A short rectangular passage leads from an anaerobic workspace through a double wall into an incubator. It is built from two equal pieces, one below and one above, that meet at mid-height. Design that piece. Depth counts from the passage's edge in the workspace.

1. Clear opening of the whole passage: 398 mm wide, 540 mm high.
2. The inner wall lies at a depth of 28 to 29.9 mm, the outer wall at 59 to 60.9 mm. Both have cut-outs of 402.8 x 544.8 mm. The passage ends flush with the outer wall.
3. Between the walls is room air. No joint or hole may leak into it at 500 Pa.
4. Floor and ceiling each carry a door rail, 394 mm long, at a depth of 0 to 30 mm. Its 4.2 mm tapping screws are at the middle and 140 mm to each side, 23.5 mm deep.
5. The gas is moist, at up to 60 °C.
6. 200 pieces a year.

Each piece is a U, 398 mm wide and 270 mm high inside, folded from one strip of 1.9 mm stainless 304. A closed ring would be trapped round the brake's punch; two U's come off freely, and leave only two short, straight seams at mid-height. Stainless takes gas-tight TIG welds to both walls and is passivated afterwards.

The pair measures 401.8 x 543.8 mm outside. That is 1 mm less than the cut-outs each way, so it slides through both walls and the weld fills the gap.

The strip is 60.9 mm deep, and 28 mm of that stands in the workspace. This is where the rail screws go. Their 3.5 mm pilot holes end at a depth of 25.3 mm, 2.7 mm before the inner wall, so they open from workspace to workspace and cannot leak to the room.

The bends have a 1.9 mm inside radius. The rails end 2 mm short of each side and lie flat beside it.

The model, in FreeCAD:

```python
"""Throat half. Two of them join the workspace to the incubator and carry its door rails."""

import FreeCAD as App
import Part
from FreeCAD import Vector

SHELL_T = 1.9
SHELL_PILOT = 3.5
FRAME_HALF = 571
TRACK_SCREW = 23.5
DRUM_H = 540
THROAT_X = 512
THROAT_W = 398

SIDE_TRACK_HOLES = [Vector(u, TRACK_SCREW, 0) for u in (-140, 0, 140)]


def rounded_block(half_width, length, bottom, top, radius):
    """A block along y with its two long bottom edges rounded."""
    block = Part.makeBox(2 * half_width, length, top - bottom, Vector(-half_width, 0, bottom))
    corners = [
        e for e in block.Edges
        if abs(e.CenterOfMass.z - bottom) < 1e-4 and abs(abs(e.CenterOfMass.x) - half_width) < 1e-4
    ]
    return block.makeFillet(radius, corners)


def pierce(shape, where, d, reach=7):
    drills = [Part.makeCylinder(d / 2, 2 * reach, p - Vector(0, 0, reach)) for p in where]
    return shape.cut(drills)


x, length = THROAT_W / 2, FRAME_HALF + SHELL_T - THROAT_X

# inside radii are one thickness
outside = rounded_block(x + SHELL_T, length, -SHELL_T, DRUM_H / 2, 2 * SHELL_T)
inside = rounded_block(x, length + 2, 0, DRUM_H / 2 + 1, SHELL_T).translated(Vector(0, -1, 0))
throat = pierce(outside.cut(inside), SIDE_TRACK_HOLES, SHELL_PILOT)

result = throat.removeSplitter()
Part.show(result)
```
